Between a servo motor's finned housing and its connector box, this piece carries the box, passes the leads, conducts earth and keeps coolant out to IP67. From a datum at the box's centre, level with the housing's top rails on which it rests, a 36 × 60 flat lies 8.5 below and 3 mm forward, with a 1.5 gasket to be squeezed to 1.2, four M4 threads 23 × 42 apart, a 10 × 26 lead slot, long across the shaft, 10 to one side and a 10 mm cable hole 16 to the other. The box's rim above is 42 × 92 with R3 corners and another 1.5 gasket to be squeezed to 1.2, and its four M4 screws, 27 × 77 apart, reach 6 mm below the rim; 1,500 a year.

Two gaskets need a set squeeze, and metal contact sets both. The 42 × 92 plate rests on the rails, and its foot is 7.3 deep over a flat 8.5 down, which leaves 1.2 for the lower gasket. On top, four bosses 7 across and 1.2 high carry the box's rim and do the same for the upper one.

These heights matter more than the outline, so the part is milled from 6061 flat bar in two set-ups. The foot is 35 × 55, which drops freely into the 36 × 60 flat.

The plate is 7 thick. With the boss, that gives 8.2 mm of M4 thread for screws that reach 6. The screws into the housing sit in counterbores 7 deep, so their heads stay below the leads. Those counterbores and the bosses stay free of paint and carry the earth. The lead slot and cable hole run straight through plate and foot.

The model, in build123d:

```python
"""Box base. A plate on the top rails, with a foot that seals on the port. Its top face is z = 0."""

from build123d import *

CLEARANCE = {3: 3.4, 4: 4.5, 5: 5.5, 6: 6.6, 8: 9.0}
COUNTERBORE = {4: 8.0, 6: 11.0, 8: 14.0}
BODY = 159
BOX_X = 337
BOX_L = 42
BOX_W = 92
BOX_R = 3
BOX_SCREW = 4
BOX_SCREW_PITCH = (27, 77)
BASE_T = 7
GASKET_T, GASKET_SQUEEZE = 1.5, 0.3
STOP_D, STOP_H = 7, GASKET_T - GASKET_SQUEEZE  # the box is screwed down on four bosses, which set the squeeze
PORT_X = 334
PORT_FLOOR = 71
FOOT_L, FOOT_W, FOOT_R = 35, 55, 4
FOOT_H = BODY / 2 - PORT_FLOOR - STOP_H
BASE_SCREW = 4
BASE_SCREW_PITCH = (23, 42)
BASE_SCREW_SINK = 7
WAY_W, POWER_WAY_Y, POWER_WAY_L, SIGNAL_WAY_Y = 10, 10, 26, -16
DOWN = (Align.CENTER, Align.CENTER, Align.MAX)


def corners_of(pitch):
    return [(i * pitch[0] / 2, j * pitch[1] / 2) for i, j in ((1, 1), (-1, 1), (-1, -1), (1, -1))]


def sunk(diameter, depth):
    """A hole from the current places, down their z."""
    Cylinder(diameter / 2, depth, align=DOWN, mode=Mode.SUBTRACT)


def from_above(points, z):
    return Locations(*[Pos(x, y, z) for x, y in points])


def lead_ways(plane):
    """The slot for the power leads and the hole for the encoder cable, about the middle of the port."""
    with BuildSketch(plane) as ways:
        with Locations((0, POWER_WAY_Y)):
            SlotOverall(POWER_WAY_L, WAY_W, rotation=90)
        with Locations((0, SIGNAL_WAY_Y)):
            Circle(WAY_W / 2)
    return ways.sketch


port = PORT_X - BOX_X
with BuildPart() as base:
    with BuildSketch():
        RectangleRounded(BOX_L, BOX_W, BOX_R)
    extrude(amount=-BASE_T)
    with BuildSketch(Plane.XY.offset(-BASE_T)):
        with Locations((port, 0)):
            RectangleRounded(FOOT_L, FOOT_W, FOOT_R)
    extrude(amount=-FOOT_H)
    extrude(lead_ways(Plane((port, 0, 0))), amount=-BASE_T - FOOT_H, mode=Mode.SUBTRACT)
    with from_above([(port + x, y) for x, y in corners_of(BASE_SCREW_PITCH)], 0):
        sunk(COUNTERBORE[BASE_SCREW], BASE_SCREW_SINK)
        sunk(CLEARANCE[BASE_SCREW], BASE_T + FOOT_H)
    with from_above(corners_of(BOX_SCREW_PITCH), STOP_H):
        Cylinder(STOP_D / 2, STOP_H, align=DOWN)
        sunk(BOX_SCREW, BASE_T + STOP_H)

result = base.part
```
